In a vented robot joint in vacuum, a motor bridge chip loses nearly all its heat by conduction. This part leads it to the motor's end shield.

- Datum: the end shield's flat back, on the joint's axis.
- The chip's slug faces the shield, 37.5 mm above it, centred 28 mm from the axis. A gap pad 13 by 8 by 1 mm, of 3 W/m K, lies against it with its long side radial, and wants 0.2 mm of squeeze.
- Between them stands a brake 56 mm across, up to 29 mm high. One of its screw heads reaches 32 mm, 24 mm from the axis, right under the chip.
- Fixing: two M3 threads in the shield, 30.8 mm from the axis along the chip's line and 8.6 mm to either side of it.
- Everything stays within 45 mm of the axis.
- 28 a year.

The straight way down from the chip is blocked by the brake, so the post stands beside it and reaches in at the top. I mill it from 6061 flat bar lying on its side, so that the cutter can follow the hooked profile.

The upright is 9.7 by 10 mm and starts 0.3 mm outside the brake. Over its height of 36.7 mm it resists by 0.0367 / (167 x 97e-6) = 2.3 K/W, about as much as the squeezed pad, so doubling its section would save less than a quarter of the two together. The top is 17 by 10 mm and carries the whole pad. Its arm is 3.5 mm thick, which leaves 1.2 mm over the screw head, and a 3.2 mm radius widens the path into the upright. The foot is 25 mm wide and 3 mm thick, so both screw heads sit clear of the upright.

CAD program (CadQuery, mm):

```python
"""Heat post. There is no air in the joint: the bridge's heat goes down this post, past the brake, into the end shield.
The joint's axis is z, and the shield's back lies at z = 97; x runs from the axis toward the chip."""

import cadquery as cq
from math import cos, radians, sin

CLEARANCE = {3: 3.4, 4: 4.5, 5: 5.5, 6: 6.6}
SHIELD_BACK = 97
BRAKE = 56
BOARD_AT = 138
CHIP = (16, 11, 3.5)
GAP_PAD = (13, 8, 1)
PAD_SQUEEZE = 0.2
CHIP_ROOM = CHIP[2] + GAP_PAD[2] - PAD_SQUEEZE
POST_IN = BRAKE / 2 + 0.3
POST_OUT = 38
POST_WIDTH = 10
POST_ARM = (21, 3.5)
POST_FOOT = (25, 3)
POST_SCREWS = (32, 15.5)
POST_TOP = BOARD_AT - CHIP_ROOM


def polar(radius, angle):
    return radius * cos(radians(angle)), radius * sin(radians(angle))


def post_places():
    radius, angle = POST_SCREWS
    return [polar(radius, side * angle) for side in (-1, 1)]


def post_side():
    """As (radius, z): its arm reaches in under the motor bridge."""
    under = POST_TOP - POST_ARM[1]
    return [(POST_IN, SHIELD_BACK), (POST_OUT, SHIELD_BACK), (POST_OUT, POST_TOP), (POST_ARM[0], POST_TOP), (POST_ARM[0], under), (POST_IN, under)]


foot = (
    cq.Workplane("XY", origin=((POST_IN + POST_OUT) / 2, 0, SHIELD_BACK))
    .box(POST_OUT - POST_IN, POST_FOOT[0], POST_FOOT[1], centered=(True, True, False))
)

screw_holes = (
    cq.Workplane("XY", origin=(0, 0, SHIELD_BACK))
    .pushPoints(post_places())
    .circle(CLEARANCE[3] / 2)
    .extrude(POST_FOOT[1])
)

post = (
    cq.Workplane("XZ")
    .polyline(post_side())
    .close()
    .extrude(POST_WIDTH / 2, both=True)
    .edges("|Y")
    .edges(cq.selectors.NearestToPointSelector((POST_IN, 0, POST_TOP - POST_ARM[1])))
    .fillet(3.2)
    .union(foot)
    .cut(screw_holes)
)

result = post
```
